A rack with two cans of disinfectant hangs behind a robot's hull. One bracket on each side carries its weight into the hull's side wall.

Datum: the hull's rear edge, with heights above the road.

- The tray's underside is at 300 mm and reaches from 4 to 204 mm behind the edge. It is welded to the bracket.
- The hull offers two M8 threads in its flat side, 18 and 54 mm ahead of the edge, 282 mm high.
- Rack and full cans weigh 20 kg, centred 96 mm behind the edge. Allow three times that for bumps, shared by two brackets.
- A moving track runs 22 mm outboard of the hull's side.
- The rack must unbolt for repair.
- 200 brackets a year, outdoors.

Each bracket takes 20 × 9.81 × 3 / 2 = 294 N. That bends it by 294 × 114 mm = 34 N m at the first screw.

A flat plate on edge is stiff in just this direction, so no bend is needed. It is 4 mm mild steel, laser-cut, and lies against the hull's side, well inside the track. Bare, it would rust outdoors, so it is painted once it is welded to the tray. Over the hull it is 38 mm deep. Through the first 9 mm hole the stress is 34,000 / 950 = 36 MPa, low for S235.

Behind the hull the bending falls off toward the tray's end, so the lower edge slopes up until only 5 mm is left. The top edge stays straight at 300 mm for the weld along the tray's floor.

The screws are 36 mm apart, so the rear one carries 294 × 150 / 36 = 1.2 kN, which the friction of a tightened M8 holds. The front corners are rounded to 6 mm.

The part in CadQuery (millimetres):

```python
"""Gusset. x points forward, with the hull's rear edge at x = -392; y is the height above the road."""

import cadquery as cq

TAIL_X = -392
TRAY_X = (-596, -396)
TRAY_Z = (300, 352)
RACK_T = 4
GUSSET_SCREWS = [(-374, 282), (-338, 282)]

outline = [
    (TRAY_X[0] + 6, TRAY_Z[0]),
    (TRAY_X[0] + 6, TRAY_Z[0] - 5),
    (TAIL_X, 262),
    (-322, 262),
    (-322, TRAY_Z[0]),
]

gusset = (
    cq.Workplane("XY")
    .polyline(outline)
    .close()
    .pushPoints(GUSSET_SCREWS)
    .circle(4.5)
    .extrude(RACK_T)
    .edges("|Z and >X")
    .fillet(6)
)

result = gusset
```
